- Drives the output gear of a servo; the most heavily loaded pinion in it.
- Runs on a fixed, ground axle of 1.495 mm. Free length on the axle: 5.35 mm, between a gear below (height 0) and a bush above.
- Output gear: 42 teeth, module 0.4, shift 0.45, 20 degree involute, centre distance 11.3 mm, teeth from height 0.05 to 3.35. Reduction about 3.2.
- A brass wheel, 1.4 mm thick, is to be fixed on it for good with its top at 5.25. The wheel brings 0.43 N m.
- 150 N at the output teeth at stall, in both directions; 230 rpm, greased.
- Quantity: 100,000 a year.

42 teeth and a reduction of 3.2 give 13 teeth here. The shift of 0.35 keeps them free of undercut and, with the output gear's 0.45, suits the 11.3 mm centres.

The pinion is 5.2 mm long, which leaves 0.15 mm of end play in all. It is turned from case-hardening steel 16MnCr5 and hobbed from end to end, so the hob needs no run-out groove.

The same teeth fix the wheel. Over the last 1.4 mm they are turned down to 5.6 mm, which makes a shoulder for the wheel to seat on and leaves toothed flanks to carry 0.43 N m. A 0.3 mm chamfer starts them in the wheel.

The bore is reamed to 1.52 mm, 0.025 over the axle, and about 1.5 mm of steel remains under the tooth roots. Case hardening follows, for teeth and bore alike.

CAD program (build123d, mm):

```python
"""Third pinion, drawn upside down: z = 0 is the end in the wheel, at height 5.25 in the brief, and z runs down from there."""

import math
from build123d import *

LEAD_IN = 0.3
PRESSURE_ANGLE, BACKLASH = 20, 0.02
PINION_3 = (0.4, 13, 0.35)
GEAR_BORE = 1.52
BORE_CHAMFER, TOOTH_CHAMFER = 0.15, 0.15  # on the gears' bores and on the pinions' free ends
WHEEL_3_T = 1.4
PINION_3_L = 5.2
STUB_3 = (5.6, 4.6)


def polar(r, angle):
    return r * math.cos(angle), r * math.sin(angle)


def tip_d(gear):
    module, teeth, shift = gear
    return module * (teeth + 2 + 2 * shift)


def root_d(gear):
    module, teeth, shift = gear
    return module * (teeth - 2.5 + 2 * shift)


def half_tooth(gear, r):
    """Half the angle that an involute tooth fills at radius r."""
    module, teeth, shift = gear
    alpha, pitch_r = math.radians(PRESSURE_ANGLE), module * teeth / 2
    there = math.acos(min(1, pitch_r * math.cos(alpha) / r))
    thickness = module * (math.pi / 2 + 2 * shift * math.tan(alpha)) - BACKLASH
    return thickness / (2 * pitch_r) + math.tan(alpha) - alpha - math.tan(there) + there


def toothed(gear, outer_d=None, inner_d=None, thinner=0.0):
    """A gear's outline with a tooth on +x; between outer_d and inner_d, if they are given."""
    module, teeth, _ = gear
    top, foot = (outer_d or tip_d(gear)) / 2, (inner_d or root_d(gear)) / 2
    start = max(foot, module * teeth / 2 * math.cos(math.radians(PRESSURE_ANGLE)))
    pitch, edges = 2 * math.pi / teeth, []
    for k in range(teeth):
        at = lambda r, side, turn=k: polar(r, turn * pitch + side * (half_tooth(gear, r) - thinner / (2 * r)))
        for side in (-1, 1):
            edges.append(Edge.make_three_point_arc(at(start, side), at((start + top) / 2, side), at(top, side)))
            if start > foot:
                edges.append(Edge.make_line(at(foot, side), at(start, side)))
        edges.append(Edge.make_three_point_arc(at(top, -1), at(top, 0), at(top, 1)))
        edges.append(Edge.make_three_point_arc(at(foot, 1), polar(foot, (k + 0.5) * pitch), at(foot, -1, k + 1)))
    face = Face(Wire(edges))
    return face if face.normal_at().Z > 0 else -face


def section(points):
    """A half section (radius, z), to be revolved about z."""
    return Face(Wire.make_polygon([(r, 0, z) for r, z in points]))


def bore(diameter, length, lead_in):
    """A through bore up from z = 0, countersunk at both ends."""
    r = diameter / 2
    return Solid.revolve(section([(0, 0), (r + lead_in, 0), (r, lead_in), (r, length - lead_in), (r + lead_in, length), (0, length)]), 360, Axis.Z)


gear = PINION_3
length = PINION_3_L
stub = STUB_3
stub_l = WHEEL_3_T

r, stub_r = tip_d(gear) / 2, stub[0] / 2
with BuildPart() as part:
    revolve(section([(0, 0), (stub_r - LEAD_IN, 0), (stub_r, LEAD_IN), (stub_r, stub_l), (r + TOOTH_CHAMFER, stub_l),
                     (r + TOOTH_CHAMFER, length - 2 * TOOTH_CHAMFER), (r - TOOTH_CHAMFER, length), (0, length)]), Axis.Z)
    extrude(toothed(gear), amount=length, mode=Mode.INTERSECT)
    add(bore(GEAR_BORE, length, BORE_CHAMFER), mode=Mode.SUBTRACT)

result = part.part
```
